- Job: the red rear lamp window on the right of a toy tank; it also holds the lamp's LED.
- Body: a recess 1.0 deep in the curved tail. Corners from the lamp's axis (outward, up): (-17, -5.2), (11.5, 6.5), (9.5, -5.2); an arc runs from the first through (-12.5, 1.3) to (-5.5, 4.8), and a straight edge on to the second.
- A 7.6 hole through the body on that axis, which points straight rearward.
- LED: 5 mm, 7.6 long ahead of a 5.8 flange; it comes from inside, and its flange seats about 11 mm in from the skin.
- Indoor use; small fingers must not be able to pick it out.
- 50,000 a year.

The window has to pass light and be red all through, so it is moulded in tinted polycarbonate.

Its plate follows the tail's curve, about 1.2 mm thick. That fills the 1.0 recess and stands 0.2 proud. A gap of 0.15 all round lets it drop in and leaves hardly an edge for a fingernail.

A tube on the back goes through the body's hole and carries the LED. It is 7.1 mm at its mouth and widens by 1° a side toward the plate, still clear of the 7.6 hole. Its bore is 5.2 at the mouth and narrows slightly, so the LED slides in easily and is centred at its tip. The tube's end is the flange's seat. Cement in the recess and at the LED holds all three together. The mould gate can sit on the tube's hidden end.

The part in build123d (millimetres):

```python
"""Right tail light, placed as in the tank.

The origin lies on the floor midway between the axles; +x is the tank's left, +y its rear, +z up.
The lamp's axis runs along y at x = -41, z = 50.
"""

import functools
import math
from build123d import *

Y = Vector(0, 1, 0)
Z = Vector(0, 0, 1)
DRAFT = 0.7
AXLE_Z = 36.0
SEAM = AXLE_Z
BELLY, SIDE = 16.0, 57.5
BODY_RINGS = [
    (48.5, 109.5, 105.0, 17, 13, BELLY, BELLY, BELLY, 0),
    (53.8, 116.0, 111.5, 23, 17, 18.0, 18.0, 18.0, 0),
    (56.5, 120.5, 116.0, 28, 20, 24.5, 24.5, 24.5, 0),
    (SIDE, 123.3, 119.0, 30, 21, SEAM, SEAM, SEAM, 0),
    (57.1, 122.5, 118.2, 31, 21, 46.0, 48.0, 46.0, 0),
    (56.4, 119.5, 116.0, 30, 19, 55.0, 60.0, 55.0, 0),
    (54.5, 114.5, 112.5, 19, 14, 64.0, 70.0, 62.0, 0.5),
    (50.5, 108.5, 108.5, 9, 9, 71.5, 77.0, 68.5, 0.5),
    (45.0, 103.0, 104.0, 4.3, 5, 76.0, 80.0, 73.0, 0.5),
    (42.0, 99.5, 99.0, 4.0, 4.5, 83.5, 81.5, 75.0, 5.0),
    (36.0, 90.0, 90.0, 3.6, 4, 88.0, 82.8, 76.5, 6.5),
    (24.0, 68.0, 68.0, 3, 3, 89.7, 83.5, 78.0, 6.0),
    (6.0, 20.0, 20.0, 2, 2, 85.6, 83.8, 82.0, 1.8),
]
TRIM_SUNK = 1.0
TRIM_GAP = 0.15
LENS_PROUD = 0.2
HEADLIGHT = [(22.5, 44.8), (27.5, 51.0), (35.0, 54.6), (54.4, 57.2), (51.7, 44.8)]  # x, z
TAIL_LIGHT = [(24.0, 44.8), (28.5, 51.3), (35.5, 54.8), (52.5, 56.5), (50.5, 44.8)]
LAMP_X = 41.0
LAMP_Z = 50.0
LAMP_TUBE = 7.2
HEADLAMP_Y, TAIL_LAMP_Y = -108.4, 102.5  # where the LEDs' flanges seat


def tan(degrees):
    return math.tan(math.radians(degrees))


def peg(at, way, d, length, draft=0.0):
    """A round boss or hole of diameter d at its root, narrowing by the draft."""
    seat = Plane(origin=at, z_dir=way)
    return Solid.make_cone(d / 2, d / 2 - length * tan(draft), length, seat) if draft else Solid.make_cylinder(d / 2, length, seat)


def drawn(face, way, draft=0.0):
    """A face extruded along a vector, narrowing by the draft."""
    if not draft:
        return Solid.extrude(face, way)
    on = Plane(origin=face.center(), z_dir=way)
    flat = on.to_local_coords(face)
    prism = Solid.extrude_taper(flat if flat.normal_at().Z > 0 else -flat, Z * way.length, draft)
    return on.from_local_coords(prism if prism.center().Z > 0 else prism.mirror(Plane.XY))


def ring_point(row, turn):
    """The point of a body ring that lies at an angle from the tail."""
    half, nose, tail, full_nose, full_tail, z_nose, z_mid, z_tail, rake = row
    across, along = math.sin(turn), math.cos(turn)
    reach, full, end, power = (tail, full_tail, z_tail + rake, 4) if along > 0 else (nose, full_nose, z_nose - rake, 6)
    r = 1.0 / max(abs(across), abs(along))
    for _ in range(20):
        u, v = (r * across) ** 2, abs(r * along) ** full
        r -= r * (u + v - 1) / (2 * u + full * v)
    return Vector(half * r * across, reach * r * along, z_mid - rake * r * along + (end - z_mid) * abs(r * along) ** power)


def blended(rows, count):
    """Rings at even steps on curves through the given ones, as a function of their number 0 to count - 1."""
    steps = [sum((ring_point(b, k * math.pi / 16) - ring_point(a, k * math.pi / 16)).length for k in range(17)) for a, b in zip(rows, rows[1:])]
    rates = [[(v - u) / h for u, v in zip(a, b)] for a, b, h in zip(rows, rows[1:], steps)]
    slopes = [rates[0], *([2 * p * q / (p + q) if p * q > 0 else 0 for p, q in zip(a, b)] for a, b in zip(rates, rates[1:])), rates[-1]]

    def row(i):
        s, k = i * sum(steps) / (count - 1), 0
        while k < len(steps) - 1 and s > steps[k]:
            s, k = s - steps[k], k + 1
        t, h = s / steps[k], steps[k]
        return [(1 + 2 * t) * (1 - t) ** 2 * a + t * (1 - t) ** 2 * h * p + t * t * (3 - 2 * t) * b + t * t * (t - 1) * h * q
                for a, b, p, q in zip(rows[k], rows[k + 1], slopes[k], slopes[k + 1])]
    return row


@functools.cache
def hull_grid(rings=36, points=72):
    """Points of the body's skin, each with the way inward."""
    row, grid = blended(BODY_RINGS, rings), []
    turns = [t + 0.14 * math.sin(4 * t) for t in (2 * math.pi * k / points for k in range(points))]
    for i in range(rings):
        here, below, above = row(i), row(i - 0.3), row(i + 0.3)
        inward = lambda t: (ring_point(here, t + 0.01) - ring_point(here, t - 0.01)).cross(ring_point(above, t) - ring_point(below, t)).normalized()
        grid.append([(ring_point(here, t), Z if i == 0 else -Z if i == rings - 1 else inward(t)) for t in turns])
    return grid


@functools.cache
def hull(inset=0.0):
    """The body's outer form, or the room that lies so much further in."""
    return Solid.make_loft([Wire([Edge.make_spline([p + way * inset for p, way in ring], periodic=True, parameters=list(range(len(ring) + 1)))]) for ring in hull_grid()])


def through_end(face, end):
    """An x-z outline run through the nose (end = -1) or the tail (1)."""
    return drawn(face.moved(Location((0, end * 92, 0))), Y * end * 45)


def trim_outline(points, side=1, less=0.0):
    """Outline of a lamp (five points, the first three an arc), the grille or an intake."""
    points = [(side * x, z) for x, z in points]
    with BuildSketch() as sketch:
        with BuildLine():
            if len(points) == 5:
                ThreePointArc(*points[:3])
                Polyline(*points[2:], points[0])
            else:
                Polyline(*points, close=True)
        make_face()
        if less:
            offset(amount=-less, kind=Kind.INTERSECTION)
        fillet([v for v in sketch.vertices() if len(points) == 4 or math.dist((v.X, v.Y), points[2]) > 1], 0.7)
    return Plane.XZ * sketch.face()


def skin(prism, proud, sunk):
    """The part of a prism that lies between two layers of the body's skin."""
    return (hull(-proud) & prism).cut(hull(sunk))


@functools.cache
def lamp_lens(end):
    points, seat_y = (HEADLIGHT, HEADLAMP_Y) if end < 0 else (TAIL_LIGHT, TAIL_LAMP_Y)
    at = Vector(LAMP_X, seat_y, LAMP_Z)
    with BuildPart() as lens:
        add(skin(through_end(trim_outline(points, 1, TRIM_GAP), end), LENS_PROUD, TRIM_SUNK - 0.02))
        add(peg(at, Y * end, LAMP_TUBE - 0.1, 16, -1).cut(peg(at, Y * end, 5.2, 17, DRAFT)) & hull(0.5))  # socket for a 5 mm LED
    return lens.part


result = mirror(lamp_lens(1), Plane.YZ)
```
